The tether of our pipe crawler ends in a tail that swings from upright to level. You have its lower piece, which hinges on the body and holds the electrical socket. All sizes start at the hinge axis, with the tail upright.

- It swings in a slot 20.4 mm wide, between lugs of 12 mm radius. The slot's front wall and its floor are both 13 mm from the axis, and are to stop the tail upright and level.
- Two hollow pivots of 11.95 mm enter from the sides to 5 mm from the middle. Each has an O-ring at 7.5 mm. One 2.2 mm core leaves through each.
- The socket is 11.9 mm across and reaches from 16 to 30 mm. A 9 mm nylon lining, 10 mm long, lies below it.
- A sleeve screws in from above: M20 x 1, 6 mm of thread, then a 2 mm neck with an 18.5 x 1.5 O-ring. Its shoulder sits at 40 mm.

The tether may pull 2 kN. It hangs in sewage under 1 bar. Build rate: 100 a year.

Nearly all of it is round, so it is turned from 26 mm of 303 stainless, which cuts freely. The sulphur that makes it do so also lets it pit sooner than 304 in sewage, first beside the O-rings: rinse the tail with clean water after each run, and look for pits in the O-rings' seats whenever it is apart. Two flats and the cross bore follow in the mill.

The 26 mm diameter does the stopping: its 13 mm radius meets the front wall when upright and the floor when level. The lower end is a half ball that reaches only 12.7 mm below the axis, so it swings past both faces with up to 0.3 mm to spare. The flats are 20 mm apart, for the slot, and run up to 15 mm, which clears the 12 mm lugs.

A 12 mm cross bore takes both pivots and gives their O-rings a smooth wall. From above come a 21 mm recess for the sleeve's O-ring, the M20 x 1 thread, a 12 mm seat for the socket and a 9 mm way for lining and cores.

The thinnest ring that carries the pull, at the relief below the thread, has 204 mm²: 2,000 / 204 = 10 N/mm². Across the pivots there is more metal, about 220 mm².

The part in FreeCAD (millimetres):

```python
"""Tail knuckle."""

import math

import FreeCAD as App
import Part
from FreeCAD import Vector

LEAD_IN = 0.5
TAIL_D = 26
TAIL_FLATS = 20
KNUCKLE_H = 40
TAIL_PIVOT_D = 12
TAIL_THREAD = 20
X = Vector(1, 0, 0)
Z = Vector(0, 0, 1)
SIDES = (1, -1)


def revolved(profile):
    """Turns a profile of (diameter, z) points about Z."""
    points = [Vector(d / 2, 0, z) for d, z in profile]
    face = Part.Face(Part.makePolygon(points + [points[0]]))
    return face.revolve(Vector(0, 0, 0), Z, 360)


def drill_point(d):
    return d / 2 / math.tan(math.radians(59))


def knuckle_blank():
    heel, top = 0.3, KNUCKLE_H
    body = revolved([(0, heel), (TAIL_D, heel), (TAIL_D, top - 0.5), (TAIL_D - 1, top), (0, top)])
    ball = Part.makeSphere(TAIL_D / 2, Vector(0, 0, heel), Z, -90, 0, 360)
    # M20 x 1 for the sleeve, and the seat of the tether socket
    socket = [(0, 0), (21.6, 0), (21, 0.3), (21, 2), (TAIL_THREAD, 2), (TAIL_THREAD, 9), (20.4, 9), (20.4, 11), (12, 11), (12, top - 16), (9, top - 16), (9, top), (0, top + drill_point(9))]
    bore = revolved([(d, top - depth) for d, depth in socket])
    return body.fuse(ball).removeSplitter().cut(bore)


r = TAIL_D / 2
flat = TAIL_FLATS / 2
p = knuckle_blank()
for s in SIDES:
    x = flat if s > 0 else -TAIL_D
    p = p.cut(Part.makeBox(TAIL_D - flat, TAIL_D, 2 * r + 2, Vector(x, -r, -r)))

p = p.cut(Part.makeCylinder(TAIL_PIVOT_D / 2, TAIL_FLATS, Vector(-flat, 0, 0), X))
for s in SIDES:
    p = p.cut(Part.makeCone(TAIL_PIVOT_D / 2 + LEAD_IN, TAIL_PIVOT_D / 2, LEAD_IN, Vector(s * flat, 0, 0), X * -s))

result = p.removeSplitter()
Part.show(result)
```
